A hammer barrel ends in a thread, and a needle tube of 36 mm bore has to sit on it, centred and removable. Design the ring between them.

Datum: the shoulder behind the barrel's thread, distances forward. The thread is M24 × 2 and ends at the nose face, 17 mm out. A steel flange of 32 mm strikes that face and must never touch your ring. The tube carries three M8 screws whose 5.5 mm dog points, 2.25 mm long, are centred at 9 mm. They must find their hold at any angle of the tube. During fitting the tube is first pushed up to 1 mm too far back, and a spring then presses it forward, with up to 165 N in use.

The ring stays on the barrel when needles are changed, and there is no room for a spanner round it. Blows shake it 65 times a second. 10,000 a year.

For the tube to fit at any angle, the screws need a groove that runs right round. It is 32 mm in diameter and 7 mm wide, from 4.75 to 11.75 mm. The dogs rest on its front wall, and the 1.5 mm left behind them takes up the tube's backward play during fitting. Being 1.94 mm deep, it lets the dogs reach the floor before the screw threads touch the ring.

The outside is 35.88 mm, so the tube is centred within 0.12 mm. The ring is 16.5 mm long and ends 0.5 mm short of the nose face, clear of the flange.

Between groove and thread 4 mm of steel remain. That is ample at 165 N, so mild steel S235 will do, turned from heavy tube to save boring, and blackened. Two 3 mm holes in the front face take a pin spanner, and thread lock holds the ring against the blows.

The model, in CadQuery:

```python
"""Spacer. It stays screwed on the barrel's nose. With the tube pushed back for fitting, the set screws find its groove at any angle.
X runs along the axis and points backward: the shoulder, the brief's datum, is at X = -47 and the nose face at X = -64."""

import cadquery as cq
import math

EDGE = 0.5
NOSE_D = 24
NOSE_X = -64
SHOULDER_X = -47
TUBE_BORE = 36
SCREW_X = -56
DOG_D = 5.5
GROOVE_D = 32
GROOVE_W = 7
KEY_D, KEY_R, KEY_DEPTH = 3, 15, 2.5  # holes for the pin spanner that tightens the spacer
SPACER_D = TUBE_BORE - 0.12

SPACER_X = NOSE_X + EDGE

spacer = (
    cq.Workplane("YZ", origin=(SPACER_X, 0, 0))
    .circle(SPACER_D / 2)
    .circle(NOSE_D / 2)
    .extrude(SHOULDER_X - SPACER_X)
    .edges(cq.selectors.RadiusNthSelector(-1))
    .chamfer(EDGE)
)

groove = (
    cq.Workplane("YZ", origin=(SCREW_X - DOG_D / 2, 0, 0))
    .circle(SPACER_D / 2 + 1)
    .circle(GROOVE_D / 2)
    .extrude(GROOVE_W)
)

# a drilled hole with a 118 degree point
key_hole = (
    cq.Workplane("XY", origin=(SPACER_X, KEY_R, 0))
    .polyline([
        (0, 0),
        (0, KEY_D / 2),
        (KEY_DEPTH, KEY_D / 2),
        (KEY_DEPTH + KEY_D / 2 / math.tan(math.radians(118 / 2)), 0),
    ])
    .close()
    .revolve(360, (0, 0, 0), (1, 0, 0))
)

result = spacer.cut(groove).cut(key_hole).cut(key_hole.mirror("XZ"))
```
